- Seat for a robot arm on top of a steel frame in a mobile robot's cabinet.
- Below: four upright square steel tubes, 80 x 80 mm, centred at (±125, ±125) from the arm's axis. The part is joined to their ends permanently.
- Above: the arm's foot, a ring of Ø124 inside and Ø219 outside. It has six M10 threads, 24 mm deep, on a Ø170 circle from 0°, and two Ø8 dowel holes on the same circle at 90° and 270°.
- The arm's cables come down on the axis.
- The foot's screws are put in from below, between the tubes.
- The arm and its load weigh 106 kg. They tilt the foot with up to 1,150 N m in any direction and twist it with up to 320 N m.
- Dry, indoors; 50 a year.

Stiffness and a true seat matter here, and the tubes below are steel, so this is a 20 mm S235 plate, cut by laser and welded on. At 350 x 350 mm it stands 10 mm past the tubes all round, which leaves a ledge for the weld.

Between two pairs of tubes the tilt bends it with about half of 1,150 N m. Across the middle, 218 mm of width remain beside the bore and two screw holes: 575,000/(218 × 20²/6) = 40 MPa.

The Ø110 bore passes the cables and stays inside the foot's ring, so the whole ring is supported. The six Ø11 screw holes lie clear of the tubes, where a key reaches them.

Welding pulls the plate, so the foot's seat is milled flat afterwards, over Ø225 and at most 1 mm deep, and screw and dowel holes are drilled and reamed in the same setting. The model shows the plate before that cut. Even if all of it were 19 mm thick, the tilt would give 575,000/(218 × 19²/6) = 44 MPa. The dowels are pressed in here and place the foot.

The model, in build123d:

```python
"""Arm plate."""

import math
from types import SimpleNamespace as Sizes
from build123d import *

CLEAR = {2: 2.4, 3: 3.4, 4: 4.5, 5: 5.5, 6: 6.6, 8: 9, 10: 11}
FOOT = Sizes(d=219, rim=21, root=201, h=97.5, bore=124, pcd=170, m=10, screws=6, screw=40, dowel=8, dowel_holes=(8.02, 8.2), flute=2.5, flute_d=50, facet=3, facet_z=6)
ARM_PLATE = Sizes(w=350, t=20, bore=110)
UP = (Align.CENTER, Align.CENTER, Align.MIN)


def outline(corners, z=0):
    """A flat face through corners (x, y); a third number rounds the corner."""
    spots, runs = [Vector(c[0], c[1], z) for c in corners], []
    for k, (corner, spot) in enumerate(zip(corners, spots)):
        back, on = ((n - spot).normalized() for n in (spots[k - 1], spots[(k + 1) % len(spots)]))
        r, half = corner[2] if corner[2:] else 0, math.radians(back.get_angle(on)) / 2
        crown = spot + (back + on).normalized() * (r / math.sin(half) - r) if r else spot
        runs.append((spot + back * (r / math.tan(half)), crown, spot + on * (r / math.tan(half))))
    edges = []
    for k, run in enumerate(runs):
        edges.append(Edge.make_line(runs[k - 1][2], run[0]))
        if (run[0] - run[2]).length > 1e-6:
            edges.append(Edge.make_three_point_arc(*run))
    return Face(Wire(edges))


def raised(face, h, mode=Mode.ADD):
    extrude(face, h, dir=(0, 0, 1), mode=mode)


def circle_of(count, pcd, z, start=0, turn=Location()):
    return [Rot(0, 0, start + k * 360 / count) * Pos(pcd / 2, 0, z) * turn for k in range(count)]


def slab(l, w, r, z=0, at=(0, 0)):
    return outline([(at[0] + x * l / 2, at[1] + y * w / 2, r) for x, y in ((-1, -1), (1, -1), (1, 1), (-1, 1))], z)


def foot_spots(z, turn=Location()):
    return circle_of(FOOT.screws, FOOT.pcd, z, turn=turn)


def foot_dowels(z, turn=Location()):
    return circle_of(2, FOOT.pcd, z, 90, turn)


def cut_holes(*groups):
    """Through holes in a plate that lies on z = 0: each group is its spots and their diameter."""
    for spots, d in groups:
        with Locations([Pos(s.position.X, s.position.Y, -1) for s in spots]):
            Cylinder(d / 2, 40, align=UP, mode=Mode.SUBTRACT)


with BuildPart() as plate:
    raised(slab(ARM_PLATE.w, ARM_PLATE.w, 20), ARM_PLATE.t)
    cut_holes(([Location()], ARM_PLATE.bore), (foot_spots(0), CLEAR[FOOT.m]), (foot_dowels(0), FOOT.dowel))

result = plate.part
```
